Give a drone's small camera a smooth housing that rolls with it. The origin is where the roll axis (y, aft) crosses the tilt axis (x); z is up; all in mm.

The tilting camera sweeps a radius of 24.4, its lens between x −10.5 and 5.5. It hangs in a yoke whose arms are 20 high, with outer faces at x −21 and 23, running aft to y 36. Two ears on the yoke, faces at x ±17.5, are tapped M2 at y 28.5, z −19.

A window strip, 1 thick and 30 wide, must lie flush: outer radius 28.5 from 15° above straight ahead round to the bottom, then flat to y 26.

The housing turns in an opening 64 wide, and a fixed collar starts at y 38.5. Overhead, the inner face of the wing's upper skin slopes down toward the front: it is 29.5 above the roll axis at y −6 and 27 at y −20. Roll must stop at 48° each way, against two fixed blocks between y 39 and 44, at radii 25 to 30, set for a 5 mm finger at the bottom. Motor torque is 0.06 N m. Make 100 yearly.

The housing must clear a 24.4 mm sweep and still roll inside a 64 mm opening. I make it a flat band between two domed cheeks, 56 mm wide at most. The lower corners reach 32.4 mm from the roll axis, and at 48° they stand 31.5 mm to the side, just inside the opening.

Sintered PA12, painted white, gives the double curve with rails and bosses inside. The cheeks are 1.2 mm thick. The band is 2.2 mm, so a 1.08 mm rebate for the strip still leaves a ledge, 2.65 mm wide at each side. The opening inside it is 25 mm wide, 2 mm clear of the lens at the nearer edge.

Two pairs of rails slide on the yoke's arms with 0.1 mm play and guide the housing on from the front. Sintering can stray by 0.2 mm or more, so the rails and the bosses' inner faces, drawn 0.05 mm from the ears, stay unpainted and are filed until the housing slides on. Two screws through internal bosses then hold it to the ears, with their heads sunk. A 5 mm lug runs back to y 43 as the roll stop; at about 27 mm radius the motor presses it with only 2.2 N. The top is cut off at z 17.5, so that at 48° its edge rises to 29.0 mm at y −6, where the gap is smallest, and passes about 0.5 mm under the wing's upper skin.

CAD program (build123d, mm):

```python
"""Camera shell."""

import math
from build123d import *

GLUE = 0.08
WALL = 1.2
POD_R, POD_HALF, BAND_HALF, POD_AFT, POD_RIM = 28.5, 28, 15.5, 37, 17.5
WINDOW_T, WINDOW_W, WINDOW_RISE, WINDOW_AFT = 1, 30, 15, 26
ROLL_Y = 36
ROLL_LUG = (5, 25, 43)
FORK_T = 2
FORK_X = (-21, 23)
FORK_ARM = 20
EAR_X = 17.5
EAR_Z = -19
EAR_HOLE = 7.5
ADD, CUT, KEEP = Mode.ADD, Mode.SUBTRACT, Mode.INTERSECT
BASE = (Align.CENTER, Align.CENTER, Align.MIN)
X = Vector(1, 0, 0)
Z = Vector(0, 0, 1)


def polar(r, degrees):
    return r * math.cos(math.radians(degrees)), r * math.sin(math.radians(degrees))


def plan(points, radius=0):
    face = Face(Wire.make_polygon([(x, y, 0) for x, y in points]))
    return face.fillet_2d(radius, face.vertices()) if radius else face


def oblong(x0, x1, y0, y1, radius=0):
    return plan([(x0, y0), (x1, y0), (x1, y1), (x0, y1)], radius)


def prism(face, z0=-60, z1=60):
    return Solid.extrude(face.moved(Location((0, 0, z0))), Z * (z1 - z0))


def block(x0, x1, y0, y1, z0, z1, mode=ADD):
    with Locations(((x0 + x1) / 2, (y0 + y1) / 2, (z0 + z1) / 2)):
        Box(abs(x1 - x0), abs(y1 - y0), abs(z1 - z0), mode=mode)


def rod(start, along, d, length, mode=ADD):
    with Locations(Plane(start, z_dir=along)):
        Cylinder(d / 2, length, align=BASE, mode=mode)


def brick(x0, x1, y0, y1, z0, z1):
    return prism(oblong(x0, x1, y0, y1), z0, z1)


def pod(band, wall, aft):
    """A flat band between two domed cheeks, round in front and running straight aft."""
    centre = (POD_R ** 2 + BAND_HALF ** 2 - POD_HALF ** 2) / (2 * (POD_HALF - BAND_HALF))
    with BuildPart() as part:
        with BuildSketch(Plane.XZ) as across:
            Rectangle(4 * POD_HALF, 2 * band)
            for x in (centre, -centre):
                with Locations((x, 0)):
                    Circle(POD_HALF + centre - wall, mode=KEEP)
        extrude(amount=-aft)
        revolve(across.sketch & brick(-50, 50, -1, 1, 0, 50), Axis.X, 180)
    return part.part


def band(inner, outer, width, rise, aft):
    """A strip round the pod's front and along its bottom."""
    edges = []
    for r in (inner, outer):
        edges += [Edge.make_three_point_arc(polar(r, 180 - rise), polar(r, 225), (0, -r)), Edge.make_line((0, -r), (aft, -r))]
    edges += [Edge.make_line(polar(inner, 180 - rise), polar(outer, 180 - rise)), Edge.make_line((aft, -inner), (aft, -outer))]
    return Solid.extrude(Plane.YZ.offset(-width / 2) * Face(Wire(edges)), X * width)


EAR_Y, SHELL_SEAT = ROLL_Y - EAR_HOLE, EAR_X + 3

outer, room = pod(POD_R, 0, POD_AFT), pod(POD_R - WINDOW_T - WALL, WALL, POD_AFT + 1)
bosses = [brick(hand * (EAR_X + 0.05), hand * 30, EAR_Y - 4.5, EAR_Y + 4.5, EAR_Z - 4, EAR_Z + 4) for hand in (1, -1)]
rails = [brick(x, math.copysign(30, x), 4, ROLL_Y - 6, side * (FORK_ARM / 2 + 0.1), side * (FORK_ARM / 2 + 0.1 + WALL))   # they slide on the yoke's arms
         for x in (FORK_X[0] + FORK_T - 0.3, FORK_X[1] - FORK_T + 0.3) for side in (1, -1)]
wide, inner, end = ROLL_LUG
with BuildPart() as part:
    add(outer)
    add(room.cut(*bosses, *rails), mode=CUT)
    block(-wide / 2, wide / 2, POD_AFT - 6, end, 0.3 - POD_R, -inner)
    block(-40, 40, -40, 50, POD_RIM, 40, CUT)
    add(band(POD_R - WINDOW_T - GLUE, POD_R + 2, WINDOW_W + 0.3, WINDOW_RISE + 0.4, WINDOW_AFT + 0.2), mode=CUT)
    add(band(POD_R - 5, POD_R + 2, WINDOW_W - 5, WINDOW_RISE - 6, WINDOW_AFT - 3), mode=CUT)
    for hand in (1, -1):
        rod((hand * 15, EAR_Y, EAR_Z), X * hand, 2.4, 15, CUT)
        rod((hand * SHELL_SEAT, EAR_Y, EAR_Z), X * hand, 4.5, 10, CUT)

result = part.part
```
